When the towed picker is taken off a two-wheeled robot tractor, the tractor can't stand by itself. Two stands then hold its front, one under each side rail.

- Give each stand a definite place to bear, so that its head doesn't touch the rail or its paint.
- The rail is a steel tube 50 mm wide, with its flat underside 278 mm above the ground. The part is fixed there for good.
- The stand's head is flat and 60 mm across.
- Leave at least 220 mm between the part and the ground.
- Load: 1,000 N straight down, with the whole tractor resting on two stands.
- Outdoors, in wet grass; water must not collect.
- 60 a year.

The job is a short, hard foot under a rail, so I use a 70 mm length of 25 x 25 mm box tube with a 2 mm wall. It is sawn from S235, tumbled, welded across the rail and coated with the chassis.

Laid crosswise, it is 10 mm longer than the 60 mm stand head, so the head bears across its full width. Its height puts the head 25 mm below the rail and leaves 253 mm to the ground.

The pad starts 4 mm inside the rail's outer face and overhangs its inner side by 24 mm. The two upright walls carry the load over 46 mm of the rail's width: 1,000 / (2 x 2 x 46) = 5.4 MPa on average. A head centred on the pad presses 12 mm inward of the middle of those 46 mm, which makes it 5.4 x (1 + 6 x 12 / 46) = 14 MPa at the rail's inner side, far below the 235 MPa at which S235 yields. Solid bar would add weight for nothing. Both ends stay open, so water runs out.

The model, in CadQuery:

```python
"""Jack pad. x runs inward across the rail from the pad's outer end; the rail's underside is at z = 12.5."""

import cadquery as cq

JACK_PAD = 25
JACK_PAD_L = 70
FRAME_WALL = 2

width = JACK_PAD
height = JACK_PAD
wall = FRAME_WALL
length = JACK_PAD_L

outer = cq.Workplane("YZ").rect(width, height).extrude(length).edges("|X").fillet(1.5 * wall)
bore = (
    cq.Workplane("YZ")
    .rect(width - 2 * wall, height - 2 * wall)
    .extrude(length)
    .edges("|X")
    .fillet(0.5 * wall)
)

result = outer.cut(bore)
```
